Trolleys run inside a slotted aluminium rail, and something must keep them central without rubbing. Please design the roller that does it.

It turns about a vertical steel shoulder, 10 in diameter and 10 long, under the trolley's flat underside. A screw head 16 across holds it from below. Taking the trolley's underside as datum, the slot's two side faces stand from 2 to 16 below it, 23 apart, with the shoulder midway between them.

The side load is at most about 200 N on one roller, when somebody pushes the locked arm sideways. Travel goes up to 1 m/s. Nobody will grease it, and it must not mark the anodised slot. The yearly need is 480.

Acetal runs dry on steel and is softer than the anodised slot, so the roller needs neither a bearing nor grease. At 480 a year it is turned from rod and parted off; a mould is not worth its cost.

The outside is 22 in a slot of 23. With 0.5 on each side the roller touches one face at a time, which it must, since the two faces would turn it opposite ways.

The width of 9.8 leaves 0.2 of end play on the 10 mm shoulder, and 7.5 mm of the rim meets the slot. The bore of 10.2 runs free. 200 N on 10 x 9.8 mm is 2 MPa. At the 0.45 m/s of sliding in the bore, dry acetal would not stand that all day, but such a push lasts only seconds.

One end has 0.5 chamfers, outside and in the bore.

The part in OpenSCAD (millimetres):

```openscad
// Guide roller, drawn upside down: z = 0 is its upper end, 0.2 below the trolley's underside, and z points down to the chamfered end, which rests on the screw's head.

$fn = 96;

LEAD = 0.5;  // chamfer of the rim and the bore, at one end

ROLLER_D = 22;
ROLLER_W = 9.8;
ROLLER_BORE = 10.2;

// Half section as points (radius, z)
ROLLER_SECTION = [
    [ROLLER_BORE / 2, 0],
    [ROLLER_D / 2, 0],
    [ROLLER_D / 2, ROLLER_W - LEAD],
    [ROLLER_D / 2 - LEAD, ROLLER_W],
    [ROLLER_BORE / 2 + LEAD, ROLLER_W],
    [ROLLER_BORE / 2, ROLLER_W - LEAD]
];

rotate_extrude()
    polygon(ROLLER_SECTION);
```
